A suspension arm pair hangs on two 6 mm steel axles that stand out of the rover's side wall. The wall is only 6.35 mm thick, and the axles need more support behind it.

Take x forward from the axles and z up from the ground. The axles are at x 0, z 228 and z 264. Each may carry 150 N, 13 mm outside the wall. An M4 screw with a head 2.2 mm high closes each from inside.

Between them, at z 246, two leads come through the wall in a grommet with a 13 mm lip, and turn toward the rear. The floor is at z 217.8. Another arm sweeps past 11.3 mm inside the wall's inner face. We need four a year.

With the wall alone, 150 N acts 16 mm from the middle of a 6.35 mm hole. The edge pressure on the 6 mm axle is then about 64 MPa, and the hole would soon work loose. Adding 7.94 mm of plate brings the same figure down to about 17 MPa. With the screw head it takes 10.1 of the 11.3 mm, so the passing arm still clears it.

One block backs both axles, which also keeps it from turning. It is cut by laser from 6061 plate. The two 6 mm holes are then drilled and reamed in a jig, 36 mm apart, because a laser edge is no seat for an axle.

The leads need a way out to the rear, so a notch 14 mm high runs in from that edge to x 7. It clears the grommet's lip by 0.5 mm above, below and in front. The solid strip in front of the notch joins the two ends. The lower edge stands 1 mm above the floor.

The model, in build123d:

```python
"""Pivot block. Backs both axles; the leads turn aft in its notch"""

from collections import namedtuple
from build123d import *

PLATE = 6.35
BELLY_T = 2.28
BREAK = 0.3  # lead-in chamfers
PITCHES = {2: 0.4, 2.5: 0.45, 3: 0.5, 4: 0.7}
WHEEL_R = 75
LEG_DROP = 153
LINK_GAP = 36
LOWER_PIVOT = WHEEL_R + LEG_DROP
UPPER_PIVOT = LOWER_PIVOT + LINK_GAP
PIN_D = 6
BELLY_Z = 215.5
FLOOR_Z = BELLY_Z + BELLY_T
WALL_LEAD, WALL_GROMMET = (0, LOWER_PIVOT + LINK_GAP / 2), 10  # the bogie's leads pass the wall between its pivots, where no link sweeps
BLOCK_T = 7.94
Y = Vector(0, 1, 0)
Bore = namedtuple("Bore", "kind d depth at along through mouth before")
BORES = []  # a record of every hole as it is drawn
POINT = 0.3  # a drill's point, in diameters


def holes(piece, kind, d, depth, along, places, through=False, mouth=0.0):
    """Holes that start at places. kind: drilled, tapped, reamed, flat (a counterbore) or bored (a seat of H7). mouth: the chamfer's or countersink's diameter."""
    r = d / 2
    mouth = mouth or (d + 2 * BREAK if kind in ("reamed", "bored") else 0)
    wall = [(mouth / 2, 0), (r, mouth / 2 - r)] if mouth else [(r, 0)]
    if through or kind in ("flat", "bored"):
        end = [(r, depth), (0, depth)]
    elif kind == "drilled":
        end = [(r, depth), (0, depth + POINT * d)]
    else:
        core, more = (d - PITCHES[d], 3 * PITCHES[d]) if kind == "tapped" else (d - 0.2, 1)
        end = [(r, depth), (core / 2, depth), (core / 2, depth + more), (0, depth + more + POINT * core)]
    cutter = Solid.revolve(Face(Wire.make_polygon([(x, 0, z) for x, z in [(0, 0), *wall, *end]])), 360, Axis.Z)
    BORES.extend(Bore(kind, d, depth, Vector(at), Vector(along), through, mouth, piece.part) for at in places)
    with Locations(*[Plane(at, z_dir=along) for at in places]):
        add(cutter, mode=Mode.SUBTRACT)


def outline(plane, *points):
    """A flat outline, as (x, y), or (x, y, radius) at a rounded corner."""
    with BuildSketch(plane) as flat:
        Polygon(*[p[:2] for p in points], align=None)
        for x, y, radius in (p for p in points if len(p) == 3):
            fillet(flat.vertices().sort_by_distance((x, y, 0))[0], radius)
    return flat.sketch


def through_plate(piece, kind, d, places, t=PLATE, mouth=0.0):
    holes(piece, kind, d, t, Y, [(x, -t / 2, z) for x, z in places], through=True, mouth=mouth)


low, high, notch = FLOOR_Z + 1, UPPER_PIVOT + 10, WALL_GROMMET / 2 + 2
with BuildPart() as block:
    extrude(outline(
        Plane.XZ, (-10, low, 3), (14, low, 3), (14, high, 3), (-10, high, 3), (-10, WALL_LEAD[1] + notch, 2), (notch, WALL_LEAD[1] + notch, 5),
        (notch, WALL_LEAD[1] - notch, 5), (-10, WALL_LEAD[1] - notch, 2)), BLOCK_T / 2, both=True)
    through_plate(block, "reamed", PIN_D, [(0, LOWER_PIVOT), (0, UPPER_PIVOT)], BLOCK_T)

result = block.part
```
